Design the upper half of the inner end of a folding drone arm. Datum on the hinge axis: u toward the motor, v outboard, z up from the ground.

- Roof: the arm turns in a 12.8 mm bore, z 46 to 48.7, set 0.07 mm off the axis toward the open arm's motor. Elsewhere the roof covers it down to z 46, as far as u 15 on the outboard side and u 18 inboard.
- Lower half: joins at z 40.9, with a 1.7 mm screw from below at (v 5, u 10.5), face z 39.9. Its sleeve for the hinge pin, 8 mm across on the axis, reaches up to z 37.7.
- Beam: v 1 to 11.6, top z 44.4, begins at u 41. A second such screw comes up through it at (7.2, 45.2).
- Spring disc: 10.2 mm across, seat z 42, stands inside the hinge. Two 1.8 mm pegs at radius 3.1, on a line 147.5° from v toward u; two 1.4 mm screws at radius 3.45, square to it. It passes 0.2 N m.
- Three 0.8 mm wires rise through the axis.

Full thrust, 0.9 N at u 87, puts 7 N on the bore. 200,000 a year.

The hinge has to turn, hold a spring and pass wires in the same 12.8 mm, so its journal is hollow. It is 12.6 mm outside, for 0.2 mm of play in all, of which the bore's offset leaves 0.03 mm on the side that thrust presses, and has a 10.4 mm well inside. The 1.1 mm wall between them matches most of the piece, which helps an ABS moulding to fill and cool evenly. Only the heel is thicker: inboard of the well and on the side away from the motor it is solid, 2 to 3 mm, so it cools last, sets the cooling time and may sink. ABS on ABS is good enough for a joint that is moved by hand.

The well's floor, 1 mm thick, has holes for the disc's pegs, which carry the torque, and bosses below it for the two screws. The wires come up through a 2.4 mm hole in the middle.

The root stays low, at z 45.8, under the roof. Beyond it a slanted step rises to a knuckle at z 49.5, which gives depth over the beam's end, where the second screw bites. The shell opens downward, with 1.5° of draft on its sides and 0.6 mm rounding on its outer edges.

The model, in CadQuery:

```python
"""Front left root."""

import math
import cadquery as cq

SKIN = 1.0
DRAFT = 1.0
RIB_DRAFT = 0.6
PLAY = 0.1


class SMALL:  # thread-forming screws
    pilot, boss = 1.1, 3.2


class LARGE:
    pilot, boss = 1.35, 3.7


class HINGE:
    journal, well = 12.6, 10.4


class DISC:
    high, wires, screw = 8.6, 2.4, 3.45
    peg, peg_at = 1.8, 3.1
    tooth_high = 1.8


DISC_SUNK = DISC.high - DISC.tooth_high - 2 * PLAY  # below the journal's rim


class FRONT:
    opens = 115
    inner, outer = 1.0, 11.6
    seam, tip, mid = 41.0, 50.0, 40.9
    root, knuckle, beam = 45.8, 49.5, 44.4
    journal = 48.6
    disc = journal - DISC_SUNK
    steps = (15.8, 19.6)
    heel = [(1.0, 16, 8), (-7.2, 4, 7), (-7.2, -7.3, 7), (7.6, -8.6, 6), (11.6, -2.5, 3)]
    screws = (5.0, 10.5)


ARM_WALL, ARM_EDGE, ARM_DRAFT, STEP_LEAN = 1.1, 0.6, 1.5, 32


def outline(points, inset=0.0, level=0.0):
    """The wire through anticlockwise points (x, y, corner radius), moved in by inset."""
    corners, ends = [cq.Vector(p[0], p[1], level) for p in points], []
    for k, here in enumerate(corners):
        a = (here - corners[k - 1]).normalized()
        b = (corners[(k + 1) % len(corners)] - here).normalized()
        turn = math.atan2(a.cross(b).z, a.dot(b))
        inward = cq.Vector(-a.y - b.y, a.x + b.x, 0).normalized()
        here = here + inward * (inset / math.cos(turn / 2))
        r = points[k][2] if len(points[k]) > 2 else 0
        r = r and max(r - math.copysign(1, turn) * inset, 0.15)
        run = r * abs(math.tan(turn / 2))
        middle = here + inward * math.copysign(r / math.cos(turn / 2) - r, turn)
        ends.append((here - a * run, middle, here + b * run, r))
    edges = []
    for (start, middle, end, r), following in zip(ends, ends[1:] + ends[:1]):
        if r:
            edges.append(cq.Edge.makeThreePointArc(start, middle, end))
        if (following[0] - end).Length > 1e-4:
            edges.append(cq.Edge.makeLine(end, following[0]))
    return cq.Wire.assembleEdges(edges)


def lean(height, draft=DRAFT):
    return abs(height) * math.tan(math.radians(draft))


def pad(points, root, tip, inset=0.0, draft=DRAFT):
    """An extrusion that narrows by its draft from root to tip."""
    wires = [outline(points, inset, root), outline(points, inset + lean(tip - root, draft), tip)]
    return cq.Workplane(obj=cq.Solid.makeLoft(wires, True))


def turned(profile, at=(0, 0)):
    """A solid of revolution from (radius, height), about the vertical through a point."""
    return (
        cq.Workplane("XZ")
        .polyline(profile)
        .close()
        .revolve(360, (0, 0), (0, 1))
        .translate((at[0], at[1], 0))
    )


def post(at, d, root, tip, draft=RIB_DRAFT):
    """A round boss, or the core pin of a hole: d at its tip, wider toward its root."""
    return turned([(0, root), (d / 2 + lean(tip - root, draft), root), (d / 2, tip), (0, tip)], at)


def rod(at, d, root, tip):
    return post(at, d, root, tip, 0)


def pilot(at, screw, mouth, floor):
    """The cored hole for a thread-forming screw, with its lead-in."""
    way, r = math.copysign(1, floor - mouth), screw.pilot / 2
    return turned([(0, mouth - way * 0.1), (r + 0.35, mouth - way * 0.1), (r, mouth + way * 0.25), (r, floor), (0, floor)], at)


def polar(r, angle):
    return r * math.cos(math.radians(angle)), r * math.sin(math.radians(angle))


def arm_plan(arm):
    r = (arm.outer - arm.inner) / 2 - 0.02
    return [(arm.outer, arm.tip, r), (arm.inner, arm.tip, r), *arm.heel]


def arm_screws(arm):
    """Beside the hinge, and through the knuckle."""
    middle = (arm.inner + arm.outer) / 2
    return [arm.screws, (middle + 0.9, arm.seam + 4.2)]


def disc_turn(arm):
    """The angle of the line through the disc's pegs, from v toward u."""
    return 90 + arm.opens / 2


def disc_screws(arm):
    return [polar(DISC.screw, disc_turn(arm) + a) for a in (90, 270)]


def knuckle_form(arm, inset=0.0):
    """The upper half of root and knuckle, or the room within it."""
    outer, inner = arm.steps
    root, knuckle = arm.root - inset, arm.knuckle - inset
    half = pad(arm_plan(arm), arm.mid - bool(inset), knuckle, inset - lean(bool(inset)), ARM_DRAFT)
    slant = (inner - outer) / (arm.outer - arm.inner)
    edge = lambda v: outer + slant * (arm.outer - v) + inset * 0.6
    step = [(-20, -20), (20, -20), (20, edge(20)), (-20, edge(-20))]
    return half.cut(pad(step, root, knuckle + 1, 0, -STEP_LEAN))


def broken(part, arm):
    """The half with its outer edges rounded."""
    return part.edges().filter(lambda e: e.BoundingBox().zmin > arm.mid + 1).fillet(ARM_EDGE)


arm = FRONT

top, (first, second) = arm.root, arm_screws(arm)
root = broken(knuckle_form(arm), arm)

# the journal, and the well in which the disc is pegged and screwed
r, floor = HINGE.journal / 2, arm.disc - SKIN
root = root.union(
    turned([(0, top - 0.4), (r + lean(arm.journal - top, RIB_DRAFT), top - 0.4), (r, arm.journal - 0.2), (r - 0.2, arm.journal), (0, arm.journal)])
)
root = root.cut(knuckle_form(arm, ARM_WALL))
root = root.cut(pad([(-20, arm.seam), (20, arm.seam), (20, 70), (-20, 70)], arm.mid - 1, arm.beam, -0.1))

heel = pad([(0, 0), *(polar(10, a) for a in (133, 185, 235, 285))], top - 0.5, floor)
for form in (post((0, 0), HINGE.well + 2 * SKIN, top - 0.5, floor), heel):
    root = root.union(form.intersect(knuckle_form(arm, ARM_WALL / 2)))
for at in disc_screws(arm):
    root = root.union(post(at, SMALL.boss, floor + 0.5, arm.disc - 4))
root = root.union(post(first, LARGE.boss, top - 0.5, arm.mid - 1))
root = root.union(post(second, LARGE.boss, arm.knuckle - 0.5, arm.beam))

r = HINGE.well / 2
root = root.cut(
    turned([(0, arm.disc), (r - 0.07, arm.disc), (r, arm.journal - 0.2), (r + 0.2, arm.journal + 0.1), (0, arm.journal + 0.1)])
)
root = root.cut(rod((0, 0), DISC.wires, floor - 0.1, arm.disc + 0.1))
for a in (0, 180):
    root = root.cut(rod(polar(DISC.peg_at, disc_turn(arm) + a), DISC.peg + 0.06, floor - 0.1, arm.disc + 0.1))
for at in disc_screws(arm):
    root = root.cut(pilot(at, SMALL, arm.disc, arm.disc - 4.1))
root = root.cut(pilot(first, LARGE, arm.mid - 1, min(arm.mid + 4, top - 0.9)))
root = root.cut(pilot(second, LARGE, arm.beam, min(arm.beam + 4.8, arm.knuckle - 0.8)))

result = root
```
